Hold a battery cell down in its cradle inside a small robot, so that it stays put when the parcel is dropped. The cell is 14.3 mm across, though others up to 14.8 must fit, 52.5 long and 21 g, which makes 21 N at 100 g; the cradle is 15 mm across and a foam pad below pushes the cell upward. Two screw bosses stand 11.3 mm to either side of the cradle's axis and 6 mm along it from the cell's middle, with their tops level with the axis, for tapping screws of 2.3 mm with heads 4.4 across, and a circuit board begins 14.5 mm from the axis on one side. It is dry indoors, and one goes into each of 200,000 robots a year.

The strap is half a tube with two feet. Its inside is 15 mm across, to match the cradle, so the thickest cell fits and the foam takes up the difference for thinner ones. A round saddle 11 mm wide spreads the load on the cell's sleeve, where a flat bar would press on one line.

ABS is enough. The cell's middle lies 0.5 mm past one end of the strap, so in a drop that end takes the load, and only half the strap's width is counted on. Each foot takes 10.5 N, 2.4 mm from screw to arch. With half a foot, 5.5 mm wide and 1.6 thick, that is 6 x 10.5 x 2.4/(5.5 x 1.6²) = 11 MPa. The arch is thinner and, with its feet held, is bent most at the crown, by about 0.15 x 21 x 8.2 = 26 N mm: 6 x 26/(5.5 x 1.4²) = 14 MPa. ABS yields at about 40.

The arch is 1.4 mm thick, so its outside is 8.9 mm from the axis and the screw heads just pass it. The feet end 14 mm out, short of the board.

Injection moulding makes it in one shot, parted under the feet, with no slides.

The model, in FreeCAD:

```python
"""Cell strap. A saddle that holds the cell down in its cradle; the cell's axis lies along y."""

import math
import FreeCAD as App
import Part
from FreeCAD import Vector

DRAFT = 0.7
WALL = 1.4  # thickness of the arch
CLEAR = 2.6
BOSS = 5
SEAT = 1.6
CRADLE_D = 15
STRAP_W = 11
STRAP_SPAN = 22.6
STRAP_HOLES = [(side * STRAP_SPAN / 2, 0) for side in (-1, 1)]


def oblong(w, l, r, z):
    """A w by l rectangle at height z, with its corners rounded to r."""
    x, y = w / 2, l / 2
    k = r * (1 - math.sqrt(0.5))
    return Part.Wire([
        Part.makeLine(Vector(-x + r, -y, z), Vector(x - r, -y, z)),
        Part.Arc(Vector(x - r, -y, z), Vector(x - k, -y + k, z), Vector(x, -y + r, z)).toShape(),
        Part.makeLine(Vector(x, -y + r, z), Vector(x, y - r, z)),
        Part.Arc(Vector(x, y - r, z), Vector(x - k, y - k, z), Vector(x - r, y, z)).toShape(),
        Part.makeLine(Vector(x - r, y, z), Vector(-x + r, y, z)),
        Part.Arc(Vector(-x + r, y, z), Vector(-x + k, y - k, z), Vector(-x, y - r, z)).toShape(),
        Part.makeLine(Vector(-x, y - r, z), Vector(-x, -y + r, z)),
        Part.Arc(Vector(-x, -y + r, z), Vector(-x + k, -y + k, z), Vector(-x + r, -y, z)).toShape(),
    ])


def pad(w, l, z0, z1, r, taper=DRAFT):
    """Oblong pad, w by l at z0 and narrowing toward z1."""
    inset = abs(z1 - z0) * math.tan(math.radians(taper))
    return Part.makeLoft([oblong(w, l, r, z0), oblong(w - 2 * inset, l - 2 * inset, r - inset, z1)], True, True)


# Arch and seats, drawn in the XZ plane
inner = CRADLE_D / 2
outer = inner + WALL
end = (STRAP_SPAN + BOSS + 0.6) / 2
foot = math.sqrt(outer**2 - SEAT**2)  # where the arch meets the top of the seat
y = -STRAP_W
outline = Part.Wire([
    Part.makeLine(Vector(inner, y, 0), Vector(end, y, 0)),
    Part.makeLine(Vector(end, y, 0), Vector(end, y, SEAT)),
    Part.makeLine(Vector(end, y, SEAT), Vector(foot, y, SEAT)),
    Part.Arc(Vector(foot, y, SEAT), Vector(0, y, outer), Vector(-foot, y, SEAT)).toShape(),
    Part.makeLine(Vector(-foot, y, SEAT), Vector(-end, y, SEAT)),
    Part.makeLine(Vector(-end, y, SEAT), Vector(-end, y, 0)),
    Part.makeLine(Vector(-end, y, 0), Vector(-inner, y, 0)),
    Part.Arc(Vector(-inner, y, 0), Vector(0, y, inner), Vector(inner, y, 0)).toShape(),
])
strap = Part.Face(outline).extrude(Vector(0, 2 * STRAP_W, 0))
strap = strap.common(pad(STRAP_SPAN + BOSS + 0.4, STRAP_W, 0, CRADLE_D, 2.5))
for hole_x, hole_y in STRAP_HOLES:
    strap = strap.cut(Part.makeCylinder(CLEAR / 2, SEAT, Vector(hole_x, hole_y, 0)))

result = strap
Part.show(result)
```
